The arm carries a float's starboard outer hull and folds down with it. Datum: hinge axis, x outboard, y forward, z up. Inboard it swings in a fork slot 22.5 mm wide that ends at x -22, on a bush of 10 mm outside and 20 mm long; level, its tail rests on a ledge at z -11 that reaches out to x -11. A 6 mm lock pin enters from aft at x 25. An M6 eye bolt for the tow, 150 N forward, sits at x 132. The hull has a shallow hollow seat of radius 11 along x 221, with M5 threads at y -124, -173 and -222 that may be 1% out in pitch. A brace is clamped on top at y -268 by a hand knob on an M6 stud, undone daily. Worst load: 100 N upward on the hull at x 221, y -722. Wet, near a compass, 200 a year.

One tube can do all of this: across from the hinge, round a bend of 85 mm radius, then aft along the hull. Bending leaves no joint at the corner. It stretches the tube's outside by 11 / 85 = 13%, and 6061-T6 may crack from about 10%, so the tube is bent as T4 and aged to T6 afterwards. Slot and seat set 22 mm outside; the load sets the wall.

Lifting the hull's stern twists the cross part with 72 N m and bends the aft leg with 100 x 598 = 60 N m at the foremost screw. With a 5 mm wall in 6061-T6 the drilled section there sees about 100 MPa, and the hole's edge about twice that, against 240 MPa yield. So that hole is kept small, 5.3 mm, and locates the hull; the others are 6.5 and 7 mm, for the scatter in pitch.

The tail runs to x -16, so 5 mm of it rests on the ledge. The pin's hole is countersunk on its aft side, to draw the arm onto the pin's point. The stud's hole is threaded through both walls, so the stud can stay in for good and only the knob turns.

CAD program (FreeCAD, mm):

```python
"""Starboard arm."""

import FreeCAD as App
import Part
from FreeCAD import Vector

OUTRIGGER_X = 334
ARM_Y, ARM_D, ARM_BEND, ARM_END = 762, 22, 85, 473
ARM_WALL = 5  # 100 N at an outrigger's stern give 65 MPa in the tube and 200 MPa at the edge of the foremost screw's hole
ARM_TAIL = 16  # the tail lies on the ledge when the arm is level, and the pin holes are then in line
HINGE_X, PIN_X, EYE_X = 113, 138, 245
PIN_D = 6
PLAY = 0.1
PIVOT_BUSH_D = 10
PIN_LEAD_IN = 9
ARM_SCREW_Y, KNOB_Y = (540, 589, 638), 494
ARM_HOLES = (7, 6.5, 5.3)  # for M5: the foremost, where the tube is bent most, locates; the others allow for 1% of scatter in the moulding
M6 = 6
M6_CLEAR = 6.6
ARM_OUT = OUTRIGGER_X - HINGE_X
ARM_AFT = ARM_END - ARM_Y
PIN_ARM = PIN_X - HINGE_X
PIN_HOLE = PIN_D + PLAY


def bent_rod(r):
    """A round rod of radius r along the arm's centre line."""
    bend_x = ARM_OUT - ARM_BEND
    tail = Part.makeCylinder(r, bend_x + ARM_TAIL, Vector(-ARM_TAIL, 0, 0), Vector(1, 0, 0))
    section = Part.Face(Part.Wire(Part.makeCircle(r, Vector(bend_x, 0, 0), Vector(1, 0, 0))))
    bend = section.revolve(Vector(bend_x, -ARM_BEND, 0), Vector(0, 0, -1), 90)
    aft = Part.makeCylinder(r, -ARM_AFT - ARM_BEND, Vector(ARM_OUT, -ARM_BEND, 0), Vector(0, -1, 0))
    return tail.multiFuse([bend, aft]).removeSplitter()


arm = bent_rod(ARM_D / 2).cut(bent_rod(ARM_D / 2 - ARM_WALL))

for x, d in ((0, PIVOT_BUSH_D), (EYE_X - HINGE_X, M6_CLEAR)):
    arm = arm.cut(Part.makeCylinder(d / 2, 2 * ARM_D, Vector(x, -ARM_D, 0), Vector(0, 1, 0)))

# the countersink draws the arm onto the pin's point
pin_pos = Vector(PIN_ARM, -ARM_D / 2, 0)
lead_in = Part.makeCone(PIN_LEAD_IN / 2, PIN_HOLE / 2, (PIN_LEAD_IN - PIN_HOLE) / 2, pin_pos, Vector(0, 1, 0))
pin_hole = Part.makeCylinder(PIN_HOLE / 2, ARM_D + 1, pin_pos, Vector(0, 1, 0))
arm = arm.cut(pin_hole.fuse(lead_in))

for y, d in (*zip(ARM_SCREW_Y, ARM_HOLES), (KNOB_Y, M6)):  # the stud's hole is tapped through both walls
    arm = arm.cut(Part.makeCylinder(d / 2, 2 * ARM_D, Vector(ARM_OUT, y - ARM_Y, -ARM_D)))

result = arm
Part.show(result)
```
